A hollow aluminium beam on a site machine ends in sawn edges at hand height, and this part closes each end against cuts, rain and grit. The beam's box is 28 mm deep and 36 mm high with 3 mm corners; its hollow is 19.5 x 26 mm with 1 mm corners, behind a wall of 5 mm on one side, 3.5 mm on the other, and 5 mm above and below. It must push in by hand, stay in through knocks and transport without any other fixing, and not stand out past the box's sides; 4,000 a year are needed.

Holding by its own squeeze calls for a soft material, and 4,000 a year of a small closed shape suits injection moulding, so this is a TPE moulding.

The plate is 25.5 x 35 mm and 3 mm thick. It is centred on the hollow, not on the box, so the cap fits either way up and at both ends, and it stays at least 0.5 mm inside the box's sides. That leaves the box's sawn outer edge bare, by 2 mm at the 5 mm wall and 0.5 mm on the other three sides, and a plate that may not stand out past the sides can't wrap that edge, so the cap alone does not guard against cuts. The beam's designer is therefore asked to have the sawn edges at both ends deburred and broken by 0.5 mm before the caps are pushed in; what stays bare is then blunt.

The spigot is 18.7 x 25.2 mm and 12 mm long, which leaves 0.4 mm all round. Ten tapered ribs fill that gap: they stand out 1.1 mm at the root and 0.7 mm at the tip, and so are squeezed by 0.7 to 0.3 mm. The taper lets the cap start easily and grip at the end. The spigot is hollow with 2 mm walls, which lets it give and avoids a thick lump that would sink. Half a degree of draft outside and one inside release it from the mould.

CAD program (OpenSCAD, mm):

```openscad
// Leaf cap.

$fn = 96;

CAP_THICK = 3;
CAP_BEVEL = 3;
CAP_DEPTH = 12;
CAP_WALL = 2;
CAP_CORNER = 3;
CAP_DRAFT = 0.5;
CAP_FILLET = 0.6;
CAP_PLAY = 0.8;
CAP_RIB_PITCH = 6;
CAP_RIB_ROOT = 1.1;
CAP_RIB_TIP = 0.7;
LEAF_BOTTOM = -82;
LEAF_BOX_TOP = -46;
LEAF_DEPTH = 28;
LEAF_WEB = 5;
LEAF_WALL = 3.5;
LEAF_CORNER = 3;
LEAF_DECK = 5;  // floor and roof of the beam's box

eps = 0.01;
arc_steps = 16;

// Points of an arc from one angle to another.
function arc(centre, r, from, to) =
    [for (i = [0:arc_steps])
        let (a = from + (to - from) * i / arc_steps)
        centre + r * [cos(a), sin(a)]];

// A convex block on a rounded rectangle; its profile lists [outset, z] from the bottom up.
module rounded_block(size, corner, profile) {
    hull()
        for (x = [-1, 1], y = [-1, 1])
            translate([x * (size.x / 2 - corner), y * (size.y / 2 - corner), 0])
                rotate_extrude()
                    polygon(concat(
                        [[0, profile[0].y]],
                        [for (p = profile) [corner + p.x, p.y]],
                        [[0, profile[len(profile) - 1].y]]
                    ));
}

// The drafted spigot, flared by the fillet at its shoulder.
module spigot_body(size) {
    flare = concat(
        arc([CAP_FILLET * tan(45 - CAP_DRAFT / 2), CAP_FILLET], CAP_FILLET, 270, 180 + CAP_DRAFT),
        [[-CAP_DEPTH * tan(CAP_DRAFT), CAP_DEPTH]]
    );
    for (i = [0:len(flare) - 2])
        rounded_block(size, CAP_CORNER, [[flare[i].x, -eps], flare[i], flare[i + 1]]);
}

// The hollow, drafted from the open end and filleted around its floor.
module core(size) {
    draft = 2 * CAP_DRAFT;
    floor_edge = -CAP_DEPTH * tan(draft);
    rounded_block(
        [size.x - 2 * CAP_WALL, size.y - 2 * CAP_WALL],
        CAP_CORNER - CAP_WALL,
        concat(
            arc([floor_edge - CAP_FILLET * tan(45 - draft / 2), CAP_FILLET], CAP_FILLET, 270, 360 - draft),
            [[eps * tan(draft), CAP_DEPTH + eps]]
        )
    );
}

// Ribs spread along two opposite sides.
module side_ribs(reach, length) {
    ribs = round(length / CAP_RIB_PITCH);
    for (side = [-1, 1], i = [0:ribs - 1])
        translate([side * reach, ((i + 0.5) / ribs - 0.5) * length, -eps])
            cylinder(h = CAP_DEPTH - CAP_WALL + eps, r1 = CAP_RIB_ROOT, r2 = CAP_RIB_TIP);
}

// A soft moulded plate under z = 0 with a hollow, drafted spigot on it, whose ribs are squeezed by 0.3 to 0.7 mm.
module end_cap(plate, spigot) {
    difference() {
        union() {
            rounded_block(plate, LEAF_CORNER, [[-CAP_THICK * tan(CAP_BEVEL), -CAP_THICK], [0, 0]]);
            spigot_body(spigot);
            side_ribs(spigot.x / 2, spigot.y - 2 * CAP_CORNER);
            rotate([0, 0, 90])
                side_ribs(spigot.y / 2, spigot.x - 2 * CAP_CORNER);
        }
        core(spigot);
    }
}

height = LEAF_BOX_TOP - LEAF_BOTTOM;
spigot = [LEAF_DEPTH - LEAF_WEB - LEAF_WALL - CAP_PLAY, height - 2 * LEAF_DECK - CAP_PLAY];

end_cap([LEAF_DEPTH - LEAF_WEB + LEAF_WALL - 1, height - 1], spigot);
```
